- Job: seals a floating ball against one end of a valve, and takes up small errors in size without adjustment.
- Ball: polished sphere, 34 ±0.02 mm, bore 20 mm. It turns a quarter turn.
- Pocket: 30 mm across, open toward the ball. Its floor lies 15.2 mm from the ball's centre, give or take 0.03 mm. A 20 mm port leaves through the floor.
- The pocket's mouth is 8.5 mm from the ball's centre.
- Load: 63 bar pushes the ball on with about 2.2 kN; 35 bar at 70 °C.
- Fluids: water, solvents, weak acids.
- Two per valve, 6,000 a year.

PTFE stands the fluids and slides on the ball with little friction; 15% glass makes it creep less. The ring is turned, since its height has to be close.

It is 29.95 mm across with a 21 mm bore, clear of the port. The hollow facing the ball has a radius of 17.8 mm, flatter than the ball's 17, so only the lip at the bore touches. The back rests on a narrow heel outside 28 mm and falls away by 0.2 mm toward the bore, so the lip can bend like a spring.

Lip to heel measures 1.93 mm, which squeezes the seat by 0.10 mm in all. Held to ±0.025 mm, with ±0.02 mm on the bore, it stays squeezed when every neighbour is at its worst. The front rim is still 1.3 mm wide, so there is no feather edge.

The part in FreeCAD (millimetres):

```python
"""Seat."""

import math

import FreeCAD as App
import Part
from FreeCAD import Vector

PLAY = 0.05
CRUSH = 0.045  # the tie bolts squeeze each seat by this at the ball, and again at its back
BALL_D = 34
SEAT_D = 30
SEAT_FRONT = 10.3
SEAT_BACK = 15.2
SEAT_BORE, SEAT_R, SEAT_HEEL, SEAT_RELIEF = 21, 17.8, 28, 0.2  # flatter than the ball and hollow at the back, so that the lip springs
SEAT_LIP = math.sqrt((BALL_D / 2 - CRUSH) ** 2 - (SEAT_BORE / 2) ** 2)
SEAT_CENTRE = SEAT_LIP - math.sqrt(SEAT_R**2 - (SEAT_BORE / 2) ** 2)

bore, outer, back = SEAT_BORE / 2, (SEAT_D - PLAY) / 2, SEAT_BACK + CRUSH
points = [(bore, SEAT_FRONT), (outer, SEAT_FRONT), (outer, back), (SEAT_HEEL / 2, back), (bore, back - SEAT_RELIEF)]
profile = Part.Face(Part.makePolygon([Vector(x, 0, z) for x, z in points + points[:1]]))
seat = profile.revolve(Vector(0, 0, 0), Vector(0, 0, 1), 360)
seat = seat.cut(Part.makeSphere(SEAT_R, Vector(0, 0, SEAT_CENTRE)))

result = seat
Part.show(result)
```
